- Fixed foot of a floor-mounted robot arm. Heights are from the floor, radii from the vertical turning axis.
- Floor: four M16 bolts on a 280 mm square.
- Reducer above: face at 176 mm, pilot 150 mm, nine M12 threads on a 116 mm circle, screwed from below.
- A fixed 60 mm cable tube passes up the axis. Its 90 mm flange fits from below, with four M5 on a 78 mm circle.
- Cable box at the rear: face 198 mm from the axis, 200 × 130 mm, centred at 71 mm.
- Floor cover: 318 mm across, sunk 7 mm into the sole, with eight M4 on a 304 mm circle. Two 10 mm pin holes beside each floor bolt.
- Inside: a harness clip on one M6, 114 mm in front of the axis, its seat facing down at 88 mm, and an M5 earth screw beside the tube's flange.
- The reducer also takes an 8 mm clocking pin, 58 mm in front of the axis, and grease, which enters by an M10 × 1 plug hole at the rear and rises round the tube.
- An 8 mm pin, 163 mm in front of the axis, passes up through the stop into the turret to set its zero.
- The turret turns ±160°. Its underside is at 184 mm. A buffer at its rear, 21.4° wide over its pads, hangs at radii 145 to 175 mm, heights 162 to 184 mm, and must be stopped at the front with 14 kN.
- Tipping moment 2.5 kN m, turning torque 2.2 kN m.
- Workshop air, IP54. 400 a year.

The tipping moment and the cable room both ask for a wide hollow cone. I sand-cast it in ductile iron: a core forms the room, and the walls are about 23 mm thick above the sole. Faces, pilot and holes are milled afterwards.

The top is 26 mm thick under the reducer, with room below for the M12 heads. Four feet, 22 mm thick, reach out to the bolts. Tipped over a corner, one bolt pulls 2,500,000/396 = 6.3 kN. Over the 30 mm from the cone to the bolt, a foot 106 mm wide sees about 22 MPa.

A rectangular neck with 11 mm walls carries the cables to the rear face. The stop is a cast lug at the front, 17.2° wide, which leaves 0.7° past each end of the ±160° travel. Its top at 180 mm clears the turret by 4 mm.

CAD program (build123d, mm):

```python
"""Base."""

import math
from functools import cache
from types import SimpleNamespace as Sizes
from typing import NamedTuple
from build123d import *

J1_TRAVEL = 160
OVERRUN = 0.7  # from the end of a range until a stop's pad touches a cast face
STOCK = 3  # machining allowance on castings
DRAFT = 1.5
O_DEEP = 1.5
O_WIDE = 2.8
PITCH = {3: 0.5, 4: 0.7, 5: 0.8, 6: 1, 8: 1.25, 10: 1.5, 12: 1.75}
TAP_DRILL = {3: 2.5, 4: 3.3, 5: 4.2, 6: 5, 8: 6.8, 10: 8.5, 12: 10.2}
CLEAR = {3: 3.4, 4: 4.5, 5: 5.5, 6: 6.6, 8: 9, 10: 11, 12: 13.5}
WAYS = {"+X": (1, 0, 0), "-X": (-1, 0, 0), "+Y": (0, 1, 0), "-Y": (0, -1, 0), "+Z": (0, 0, 1), "-Z": (0, 0, -1)}
CENTRE = (0, 0)


def polar(r, angle, about=CENTRE):
    return (about[0] + r * math.cos(math.radians(angle)), about[1] + r * math.sin(math.radians(angle)))


def ring(pcd, count, start=0, about=CENTRE):
    return [polar(pcd / 2, start + 360 * k / count, about) for k in range(count)]


def corners(wide, high, about=CENTRE, r=0):
    """A rectangle's corners, rounded by r (chamfered, if negative)."""
    return [(about[0] + i * wide / 2, about[1] + j * high / 2, *([r] if r else [])) for i, j in ((-1, -1), (1, -1), (1, 1), (-1, 1))]


class Top(NamedTuple):
    """An open face."""
    name: str
    way: str
    at: float
    wide: float
    high: float
    spot: tuple = CENTRE
    stock: float = STOCK


class Pocket(NamedTuple):
    """A flat floor between walls."""
    name: str
    way: str
    at: float
    wide: float
    high: float
    spot: tuple = CENTRE
    stock: float = STOCK
    r: float = 11


class Bore(NamedTuple):
    """A round seat; lead is the chamfer at its mouth, and marks it as a fit."""
    name: str
    way: str
    at: float
    d: float
    deep: float
    spot: tuple = CENTRE
    cored: float = 0
    lead: float = 0
    fit: bool = False  # a fit whose mouth is too narrow for a chamfer


class Slot(NamedTuple):
    """A straight cut as wide as its cutter."""
    name: str
    way: str
    at: float
    start: tuple
    end: tuple
    wide: float
    stock: float


class Spigot(NamedTuple):
    """A round register that stands on a face."""
    name: str
    way: str
    at: float
    d: float
    high: float
    outer: float
    lead: float = 0.5


class Holes(NamedTuple):
    """Drilled holes; with thread, d is the screw's size and deep the thread's length."""
    name: str
    way: str
    at: float
    spots: list
    d: float
    deep: float
    thread: float = 0
    through: bool = False
    sink: tuple = ()
    ream: bool = False
    passage: float = 0  # drilled on to this depth
    jig: bool = False  # too deep in the piece for the mill's chuck
    turn: float = 0  # of a diamond pin in it

    @property
    def drill(self):
        return self.d if not self.thread else TAP_DRILL[self.d] if self.thread == PITCH.get(self.d) else self.d - self.thread

    @property
    def drilled(self):
        return self.passage or self.deep + (1 if self.through else 3 * self.thread + self.ream)


def tapped(name, way, at, spots, size, deep, **more):
    return Holes(name, way, at, spots, size, deep, PITCH[size], **more)


def passing(name, way, at, spots, size, deep, **more):
    return Holes(name, way, at, spots, CLEAR[size], deep, through=True, **more)


def grease_hole(way, at, spot, deep, **more):
    """M10 x 1 with a spot face, for a DIN 908 plug."""
    return Holes("grease plug", way, at + int(way[0] + "1") * SPOT_FACE, [spot], 10, SPOT_FACE + 10, 1, sink=(16, SPOT_FACE), passage=SPOT_FACE + deep + 1, **more)


def doweled(way, at, spot, dowel, **more):
    """A blind H7 hole for half of a clocking dowel."""
    return Holes("dowel", way, at, [spot], dowel[0], dowel[1] / 2 + 0.5, ream=True, **more)


SPOT_FACE = 5
BIG_DOWEL = (8, 20)
J1_CASE_PIN = 172
RV100C = Sizes(d=250.5, spigot=199, pilot=150, bore=73, face=176, front=182, head=200, seat=222, back=240, top=246, o_ring=84, ratio=36.75,
               case_holes=ring(233, 14, -21), case_screw=10, out_holes=ring(116, 9), out_screw=12, case_pin=polar(116.5, J1_CASE_PIN), out_pin=(-58, 0))
STOP = Sizes(inner=145, outer=175, half=10.7, high=22, sunk=9.5)
BASE = Sizes(top=170, boss=180, ceiling=150, foot=22, bolt_square=280, box_face=198, box_up=71, box_wide=200, box_high=130,
             stop_out=178, stop_low=150)
J1_LUG = 180 - J1_TRAVEL - OVERRUN - STOP.half  # half of its angle
J1_ZERO = (-163, 0)  # a pin through the lug finds a hole in the turret's flange
BASE_CONE = [(0, -STOCK), (171, -STOCK), (170, 14), (134, BASE.top, 6), (86, BASE.top, 4), (84, BASE.boss + STOCK), (0, BASE.boss + STOCK)]
BASE_ROOM = [(0, -STOCK), (145, -STOCK), (144, 22, 20), (116, BASE.ceiling - STOCK, 14),
             (27, BASE.ceiling - STOCK), (26, BASE.boss + STOCK), (0, BASE.boss + STOCK)]
FOOT = [(140, -54), (192, -53, 6), (219, -33, 4), (219, 33, 4), (192, 53, 6), (140, 54)]
FOOT_TOP = [(150, -STOCK), (240, -STOCK), (240, BASE.foot), (167.5, BASE.foot, 10), (162.5, 42), (150, 42)]
FOOT_PINS = [polar(196, 45 + 90 * k + side * 8.5) for k in range(4) for side in (-1, 1)]
NECK = Sizes(wide=164, high=104, at=(0, 76), flange=14, wall=11)
BOX_AT = (0, BASE.box_up)
BOX_SCREWS = [(y, BASE.box_up + z) for y in (-91, 0, 91) for z in (-57, 57)]
BOX_OWN_SCREWS = [(-45, BASE.box_up + 52), (45, BASE.box_up - 52)]
TUBE = Sizes(d=60, bore=54, flange=90, thick=5, top=297, holes=ring(78, 4, -10))
CLIP = Sizes(bore=44, thick=3, wide=20, out=34, seat=88)
CLIP_SCREW = (-114, 0)
FLOOR_COVER = Sizes(d=318, sheet=2, seat=7, bore=288, holes=ring(304, 8, 22.5))
J1_INLET = Sizes(spot=(21, 158), at=132.5, riser=(28, 21))  # grease rises round the tube and through the reducer
BASE_EARTH_ANGLE = -20
BASE_EARTH = polar(54, BASE_EARTH_ANGLE)
BASE_CUTS = [
    Top("sole", "-Z", 0, 380, 380),
    Bore("floor cover's seat", "-Z", 0, FLOOR_COVER.d + 2, FLOOR_COVER.seat, cored=FLOOR_COVER.bore),
    tapped("floor cover", "-Z", FLOOR_COVER.seat, FLOOR_COVER.holes, 4, 9),
    Bore("harness clip's seat", "-Z", CLIP.seat - STOCK, 30, STOCK, CLIP_SCREW),
    tapped("harness clip", "-Z", CLIP.seat, [CLIP_SCREW], 6, 12),
    Bore("seat of the reducer's screws", "-Z", BASE.ceiling - STOCK, 146, STOCK, cored=50),
    Bore("O-ring seat", "-Z", BASE.ceiling, TUBE.d + 2 * O_WIDE, O_DEEP, cored=50),
    tapped("cable tube and earth", "-Z", BASE.ceiling, [*TUBE.holes, BASE_EARTH], 5, 10),
    Top("top of the boss", "+Z", BASE.boss, 170, 170),
    Bore("reducer's register", "+Z", BASE.boss, RV100C.pilot, BASE.boss - RV100C.face, cored=50, lead=0.8),
    Bore("cable tube", "+Z", RV100C.face, TUBE.d, RV100C.face - BASE.ceiling, cored=50, lead=0.5),
    passing("reducer's screws", "+Z", RV100C.face, RV100C.out_holes, 12, RV100C.face - BASE.ceiling + STOCK),
    doweled("+Z", RV100C.face, RV100C.out_pin, BIG_DOWEL),
    Holes("grease riser", "+Z", RV100C.face, [J1_INLET.riser], 6, RV100C.face - J1_INLET.spot[1] + 3),
    Holes("J1 zero pin", "+Z", BASE.boss, [J1_ZERO], 8, BASE.boss - BASE.stop_low, through=True, ream=True),
    Holes("M16 floor bolts", "+Z", BASE.foot, corners(BASE.bolt_square, BASE.bolt_square), 18, BASE.foot, through=True),
    Holes("floor pins", "+Z", BASE.foot, FOOT_PINS, 10, BASE.foot, through=True),
    Top("junction box face", "+X", BASE.box_face, BASE.box_wide + 4, BASE.box_high + 4, BOX_AT),
    tapped("junction box", "+X", BASE.box_face, BOX_SCREWS + BOX_OWN_SCREWS, 5, 9),
    grease_hole("+X", J1_INLET.at, J1_INLET.spot, 14),
    Holes("grease passage", "+X", J1_INLET.at - 12, [J1_INLET.spot], 9, J1_INLET.at - 12 - J1_INLET.riser[0], jig=True),
]


def point(way, at, spot=CENTRE):
    u, v = spot[:2]
    return Vector({"X": (at, u, v), "Y": (u, at, v), "Z": (u, v, at)}[way[1]])


def seat(way, at=0, spot=CENTRE):
    """A place on a face, with its z along way."""
    return Plane(point(way, at, spot), x_dir=(0, 1, 0) if way[1] == "X" else (1, 0, 0), z_dir=WAYS[way]).location


def shape(outline, place):
    """A face through corners (u, v); a third number rounds the corner, or chamfers it if negative."""
    turns = []
    for before, corner, after in zip(outline[-1:] + outline[:-1], outline, outline[1:] + outline[:1]):
        p, r = place(corner), corner[2] if len(corner) > 2 else 0
        a, b = (place(before) - p).normalized(), (place(after) - p).normalized()
        half = math.radians(a.get_angle(b)) / 2
        back = r / math.tan(half) if r > 0 else -r
        turns.append((p + a * back, p + (a + b).normalized() * (r / math.sin(half) - r) if r > 0 else None, p + b * back))
    edges = []
    for (start, middle, end), (following, _, _) in zip(turns, turns[1:] + turns[:1]):
        if (end - start).length > 1e-6:
            edges.append(Edge.make_line(start, end) if middle is None else Edge.make_three_point_arc(start, middle, end))
        if (following - end).length > 1e-6:
            edges.append(Edge.make_line(end, following))
    return Face(Wire(edges))


def sketch(outline, way="+Z", at=0):
    """An outline laid on a level, facing way."""
    face = shape(outline, lambda c: point(way, at, c))
    return face if face.normal_at().dot(Vector(WAYS[way])) > 0 else -face


def teardrop(a, ra, b, rb, way, at):
    """Two circles and their tangents."""
    heading = math.degrees(math.atan2(b[1] - a[1], b[0] - a[0]))
    spread = math.degrees(math.acos((ra - rb) / math.dist(a, b)))
    big = [point(way, at, polar(ra, heading + t, a)) for t in (spread, 180, -spread)]
    small = [point(way, at, polar(rb, heading + t, b)) for t in (-spread, 0, spread)]
    face = Face(Wire([Edge.make_three_point_arc(*big), Edge.make_line(big[2], small[0]), Edge.make_three_point_arc(*small), Edge.make_line(small[2], big[0])]))
    return face if face.normal_at().dot(Vector(WAYS[way])) > 0 else -face


def spin(profile, way="+Z", spot=CENTRE, mode=Mode.ADD):
    """Revolves a half section of (radius, level) about an axis."""
    revolve(shape(profile, lambda c: point(way, c[1], (spot[0] + c[0], spot[1]))), Axis(point(way, 0, spot), WAYS[way]), mode=mode)


def cutters(cut):
    """What a machined feature takes away."""
    if isinstance(cut, (Top, Pocket)):
        area = corners(cut.wide, cut.high, cut.spot, getattr(cut, "r", 0))
        return [Solid.extrude(sketch(area, cut.way, cut.at), Vector(WAYS[cut.way]) * (cut.stock + 0.5))]
    if isinstance(cut, Slot):
        return [Solid.extrude(teardrop(cut.start, cut.wide / 2, cut.end, cut.wide / 2, cut.way, cut.at), Vector(WAYS[cut.way]) * (cut.stock + 0.5))]
    r = cut.d / 2
    if isinstance(cut, Bore):
        mouth = [(r, -cut.lead), (r + cut.lead + 0.5, 0.5)] if cut.lead else [(r, 0.5)]
        profile, spots = [(0, 0.5), (0, -cut.deep), (r, -cut.deep), *mouth], [cut.spot]
    elif isinstance(cut, Spigot):
        profile, spots = [(r, 0), (cut.outer / 2, 0), (cut.outer / 2, cut.high + 1), (r - cut.lead - 1, cut.high + 1), (r, cut.high - cut.lead)], [CENTRE]
    else:
        tip = cut.drilled + cut.drill / 2 * math.tan(math.radians(20))
        core = [(r, -cut.deep), (cut.drill / 2, -cut.deep)] if cut.thread and not cut.through else []
        wall = [*core, (cut.drill / 2 if core else r, -cut.drilled), (0, -tip)]
        mouth = [(cut.sink[0] / 2, 0.5), (cut.sink[0] / 2, -cut.sink[1]), (r, -cut.sink[1])] if cut.sink else [(r, 0.5)]
        profile, spots = [(0, 0.5), *mouth, *wall], cut.spots
    tool = Solid.revolve(shape(profile, lambda c: Vector(c[0], 0, c[1])), 360, Axis.Z)
    return [seat(cut.way, cut.at, spot) * tool for spot in spots]


def machine(cuts):
    for cut in cuts:
        add(cutters(cut), mode=Mode.SUBTRACT)


def blend(part, radius, low=-math.inf, high=math.inf):
    """Fillets the seam that the last feature made, between two heights."""
    fillet([edge for edge in part.edges(Select.NEW) if low < edge.center().Z < high], radius)


def base_foot():
    with BuildPart() as foot:
        extrude(sketch(FOOT, at=-STOCK), 2 * BASE.foot, taper=2)
        revolve(sketch(FOOT_TOP, "+X"), Axis.Z, mode=Mode.INTERSECT)
    return foot.part


@cache
def base_body():
    with BuildPart() as base:
        revolve(sketch(BASE_CONE, "+X"), Axis.Z)
        # neck and flange for the junction box
        extrude(sketch(corners(NECK.wide, NECK.high, NECK.at, 10), "+X", 80), BASE.box_face - 80)
        blend(base, 7)
        extrude(sketch(corners(BASE.box_wide, BASE.box_high, BOX_AT, 6), "+X", BASE.box_face - NECK.flange), NECK.flange + STOCK)
        # J1 stop
        lug = [polar(126, 180 + J1_LUG), (*polar(BASE.stop_out, 180 + J1_LUG), 2), (*polar(BASE.stop_out, 180 - J1_LUG), 2), polar(126, 180 - J1_LUG)]
        extrude(sketch(lug, at=BASE.stop_low), BASE.boss - BASE.stop_low)
        blend(base, 4, high=BASE.top - 5)
        add([Rot(0, 0, 45 + 90 * k) * base_foot() for k in range(4)])
    return base.part


@cache
def base_room():
    with BuildPart() as room:
        spin(BASE_ROOM)
        extrude(sketch(corners(NECK.wide - 2 * NECK.wall, NECK.high - 2 * NECK.wall, NECK.at, 12), "+X", 80), BASE.box_face + STOCK - 80)
        # post for the harness clip
        extrude(sketch(corners(48, 22, (CLIP_SCREW[0] - 13, 0), 10), at=CLIP.seat - STOCK), BASE.ceiling - CLIP.seat + STOCK, taper=-DRAFT, mode=Mode.SUBTRACT)
    return room.part


body = base_body()
room = base_room()
cuts = BASE_CUTS

with BuildPart() as casting:
    add(body)
    add(room, mode=Mode.SUBTRACT)
    machine(cuts)

result = casting.part
```
